To draw a cork, a waiter's corkscrew stands on the bottle's rim by a lever hinged to the head of its handle; the same lever lifts 26 mm crown caps, 32 mm over the skirt. It turns on a 2.5 mm pin with heads 4 mm across and 0.9 mm high, straddles a handle 6.45 mm thick, and must pass over another pin's heads, 0.6 mm proud, 28 mm from its own pin; the glass, with a wall of 4.5 to 6 mm, stands 50 to 51 mm below the pin, and the folded lever must clear a screw, 8.6 mm thick, that reaches 9 mm in front of the pin. The strut carries 345 N, and half as much again once, leans outward at the top, may be no thicker than 13 mm with its pin, and is needed 200,000 times a year for wet use.

A strut with two feet suits a folded channel: 1.2 mm stainless 420, made in a progressive die and hardened to 42 HRC.

Round the pin, each cheek is pressed inward by 1.2 mm to a seat 5 mm across. The seats hold the cheeks 0.6 mm clear of the other pin's heads and 8.85 mm apart for the screw. They also sink the lever's own pin heads, so the joint is 11.25 mm thick; flat cheeks on loose washers would carry the heads outside and bring it to 13.05 mm.

The foot is a flat 50.6 mm from the pin. Beyond it, a toe reaches almost 10 mm down outside the glass and stops the leaning strut from slipping inward.

Hooks in both cheeks, with throats 6.9 mm deep, take the cap's skirt. The throat leaves 6.8 mm of cheek. There 345 N on an 11.6 mm arm gives about 190 MPa, and the single overload about 280 MPa, which soft 304 would not bear.

The part in FreeCAD (millimetres):

```python
"""Lever."""

import math

import FreeCAD as App
import Part
from FreeCAD import Vector

LENGTH = 119
SHEET = 1.2  # of handle and lever
LEVER_RIVET = (2.5, 4, 0.9, 0)
PLAY = 0.1
SEAT_HOLE = LEVER_RIVET[0] + PLAY
TANG_T = 4
SIDE_PLAY = 0.05
GAP = TANG_T + SIDE_PLAY
HANDLE_WIDTH = GAP + 2 * SHEET
SEAT_D, SEAT_DEPTH = 5, 1.2  # pressed seats lift the cheeks clear of the worm and its rivet
LEVER_WIDTH, LEVER_BEND = HANDLE_WIDTH + 2 * (SEAT_DEPTH + SHEET), 2 * SHEET
LEVER_WEB = App.Placement(Vector(-11.8, -4.3, 0), App.Rotation(Vector(0, 0, 1), -1.2))
EAR_AND_HOOK = [(-6.6, -4.4), (-5.8, -1.2), (-3.3, 3.6), (0, 4.6), (3.4, 3.8), (6, -0.8), (5.1, -4.6), (3.5, -10.2),
                (5.6, -15.9), (7.1, -21.5), (5.3, -26.4), (1.5, -28.1)]
THROAT = [(1.5, -25.4), (0.4, -22.9), (-1.8, -22), (-4.2, -22.8), (-5.4, -25.4), (-4.9, -28.8), (-2.3, -37.9),
          (0.7, -44.6), (4, -50.6)]  # takes the skirt of a 26 mm crown cap; from its end a flat stands on the bottle's rim
RIM_NOTCH = [(-3, -50.7), (-5.4, -52.4), (-7.6, -54.3), (-8.8, -57), (-10.2, -59.2), (-13, -60.4)]  # the toe, outside the bottle's rim
LEVER_CORNER = 0.6


def line(start, end):
    return Part.LineSegment(Vector(*start), Vector(*end)).toShape()


def spline(points):
    curve = Part.BSplineCurve()
    curve.interpolate([Vector(*point) for point in points])
    return curve.toShape()


def round_corner(before, after, radius):
    """Two edges that meet in a corner, trimmed, with a tangent arc between them."""
    corner = before.valueAt(before.LastParameter)
    back = before.tangentAt(before.LastParameter) * -1
    ahead = after.tangentAt(after.FirstParameter)
    centre = corner + (back + ahead).normalize() * (radius / math.sin(back.getAngle(ahead) / 2))
    curves = (before.Curve, after.Curve)
    # move the centre until it lies one radius from both curves
    for _ in range(20):
        a, b = [centre - curve.value(curve.parameter(centre)) for curve in curves]
        p = a.Length * (radius - a.Length)
        q = b.Length * (radius - b.Length)
        det = a.x * b.y - a.y * b.x
        centre = centre + Vector((p * b.y - q * a.y) / det, (q * a.x - p * b.x) / det, 0)
    start, end = [curve.parameter(centre) for curve in curves]
    middle = centre + (corner - centre).normalize() * radius
    return [
        curves[0].toShape(before.FirstParameter, start),
        Part.Arc(curves[0].value(start), middle, curves[1].value(end)).toShape(),
        curves[1].toShape(end, after.LastParameter),
    ]


def thicken(face):
    """Sheet with its outside on the face."""
    if isinstance(face.Surface, Part.Plane):
        return face.extrude(face.normalAt(0, 0) * -SHEET)
    return Part.makeSolid(face.makeOffsetShape(-SHEET, 1e-5, fill=True))


def channel(outline, web, width, bend):
    """Sheet folded to a U that opens along +X of the frame web, and trimmed to the outline."""
    blank = Part.makeBox(LENGTH, 2 * LENGTH, width, Vector(0, -LENGTH, -width / 2))
    blank = blank.makeFillet(bend + SHEET, [e for e in blank.Edges if e.BoundBox.YLength > LENGTH])
    blank.Placement = web
    trim = Part.Face(outline.translated(Vector(0, 0, -width))).extrude(Vector(0, 0, 2 * width))
    block = blank.common(trim)
    # the trimmed edges run across the full width, the faces of the sheet do not
    skin = [face for face in block.Faces if face.BoundBox.ZLength < width - SHEET]
    first, *others = [thicken(face) for face in skin]
    return first.multiFuse(others).removeSplitter()


def lever_outline():
    web_end = LEVER_WEB.multVec(Vector(-1, 0, 0))
    hook = [line(web_end, EAR_AND_HOOK[0])]
    for edge in (
        spline(EAR_AND_HOOK),
        spline(EAR_AND_HOOK[-1:] + THROAT),
        line(THROAT[-1], RIM_NOTCH[0]),
    ):
        hook[-1:] = round_corner(hook[-1], edge, LEVER_CORNER)
    toe = RIM_NOTCH[-1]
    heel = (toe[0] - 1, toe[1])
    back = [spline(RIM_NOTCH), line(toe, heel), line(heel, web_end)]
    return Part.Wire(hook + back)


lever = channel(lever_outline(), LEVER_WEB, LEVER_WIDTH, LEVER_BEND)
for cheek in (1, -1):
    seat, recess = [
        Part.makeCone(
            SEAT_D / 2, SEAT_D / 2 + SEAT_DEPTH, SEAT_DEPTH,
            Vector(0, 0, cheek * (HANDLE_WIDTH / 2 + height)), Vector(0, 0, cheek),
        )
        for height in (0, SHEET)
    ]
    lever = lever.fuse(seat).cut(recess)
lever = lever.cut(Part.makeCylinder(SEAT_HOLE / 2, 2 * LEVER_WIDTH, Vector(0, 0, -LEVER_WIDTH)))

result = lever.removeSplitter()
Part.show(result)
```
